- Passes a spring's force to a rocking suspension beam when a delivery robot's body pitches forward, and leaves the beam alone on level ground.
- Datum: the deck's underside. An aluminium post, 16 mm in diameter, hangs 46 mm down from it. At its end are a washer, 22 x 2 mm, and a rubber buffer, 20 mm across and 10 mm long.
- The beam's flat top lies 67 mm below the deck. Its pivot is 55 mm behind the post's axis and 14 mm below that top; the nose rises by up to 8°.
- Spring, round the post and against the deck: wire 2.2 mm, outside 28 mm, free length 95 mm, 1.5 N/mm.
- Wanted: about 80 N of preload held off the beam, and contact after about 1° of pitch.
- No lubrication. 4,800 a year.

The preload has to rest on something other than the beam, and the washer is there for it. The cup hangs over the washer and buffer, with a 3 mm ledge that the spring presses onto the washer.

- **Spring seat:** 43 mm below the deck, so the preload is (95 − 43) × 1.5 = 78 N.
- **Rim:** 28 mm across and 1.2 mm above the beam. The beam touches its front edge, 69 mm from the pivot, and 69 × tan 1° = 1.2 mm.
- **Mouth:** 23 mm, which clears the washer by 0.5 mm all round.
- **Sleeve:** bored 16.2 mm and 36.5 mm long on the post, over twice its diameter, because the beam pushes on one edge and a short guide would cock. Its 22 mm outside centres the spring.
- **Travel:** the sleeve's top stops 9.5 mm short of the deck; 8° of rocking uses 8.6 mm.

Acetal slides dry on aluminium, and the round shape is turned from bar.

The part in build123d (millimetres):

```python
"""Spring cup. It slides on a front buffer's post. Its spring presses it onto the buffer's washer, and its rim stands just over the bogie, the rocking beam.
The cup is drawn from its rim: z = 0 is the rim's underside, 65.8 mm below the deck's, and z points up to the deck. RING_Z, DECK_Z, BOGIE_Z and CUP_Z are heights above the floor."""

import math
from build123d import *

RING_Z = 188
PLATE = 3
DECK_Z = RING_Z - PLATE
TAP_DRILL = {3: 2.5, 4: 3.3, 5: 4.2, 6: 5}
PITCH = {3: 0.5, 4: 0.7, 5: 0.8, 6: 1}
EDGE_BREAK = 0.5
BOGIE_Z = 76
BOGIE_HEIGHT = 42
BUFFER_POST = 46
CUP_D, CUP_MOUTH, CUP_SLEEVE, CUP_BORE, CUP_LEDGE, CUP_GAP, CUP_TRAVEL = 28, 23, 22, 16.2, 3, 1.2, 9.5


def tan(degrees):
    return math.tan(math.radians(degrees))


def peg(start, way, diameter, length, draft=0.0):
    """A round boss or core pin; it widens from start by draft."""
    plane = Plane(start, z_dir=way)
    if not draft:
        return Solid.make_cylinder(diameter / 2, length, plane)
    return Solid.make_cone(diameter / 2, diameter / 2 + length * tan(draft), length, plane)


BASE = (Align.CENTER, Align.CENTER, Align.MIN)


def blind_thread(mouth, way, thread, depth):
    """A blind tapped hole: the thread, and the tap drill's hole four pitches deeper."""
    return [peg(mouth, way, thread, depth), peg(mouth, way, TAP_DRILL[thread], depth + 4 * PITCH[thread])]


def turned(outline, threads=()):
    """A piece turned from its outline (radius, z), with blind threads (z, way, thread, depth) in its ends."""
    with BuildPart() as piece:
        with BuildSketch(Plane.XZ):
            Polygon((0, outline[0][1]), *outline, (0, outline[-1][1]), align=None)
        revolve(axis=Axis.Z)
        for z, way, thread, depth in threads:
            add(blind_thread((0, 0, z), (0, 0, way), thread, depth), mode=Mode.SUBTRACT)
    return piece.part


def rod_outline(*steps):
    """The outline of a stepped rod, from (diameter, z at which it ends); both ends are chamfered."""
    starts = [0, *(end for _, end in steps)]
    points = [point for (d, end), start in zip(steps, starts) for point in ((d / 2, start), (d / 2, end))]
    (first, _), (last, length) = points[0], points[-1]
    return [(first - EDGE_BREAK, 0), (first, EDGE_BREAK), *points[1:-1], (last, length - EDGE_BREAK), (last - EDGE_BREAK, length)]


CUP_Z = BOGIE_Z + BOGIE_HEIGHT + CUP_GAP
CUP_DEPTH, CUP_LENGTH = DECK_Z - BUFFER_POST - CUP_Z, DECK_Z - CUP_TRAVEL - CUP_Z
CUP_SEAT = CUP_DEPTH + CUP_LEDGE


def bore_lead_ins(part, diameter):
    return [edge for edge in part.edges().filter_by(GeomType.CIRCLE).sort_by(Axis.Z) if abs(edge.radius - diameter / 2) < 0.001 and edge.is_closed]


with BuildPart() as cup:
    add(turned(rod_outline((CUP_D, CUP_SEAT), (CUP_SLEEVE, CUP_LENGTH))))
    Hole(CUP_BORE / 2)
    Cylinder(CUP_MOUTH / 2, CUP_DEPTH, align=BASE, mode=Mode.SUBTRACT)
    chamfer(bore_lead_ins(cup, CUP_BORE)[-1], EDGE_BREAK)

result = cup.part
```
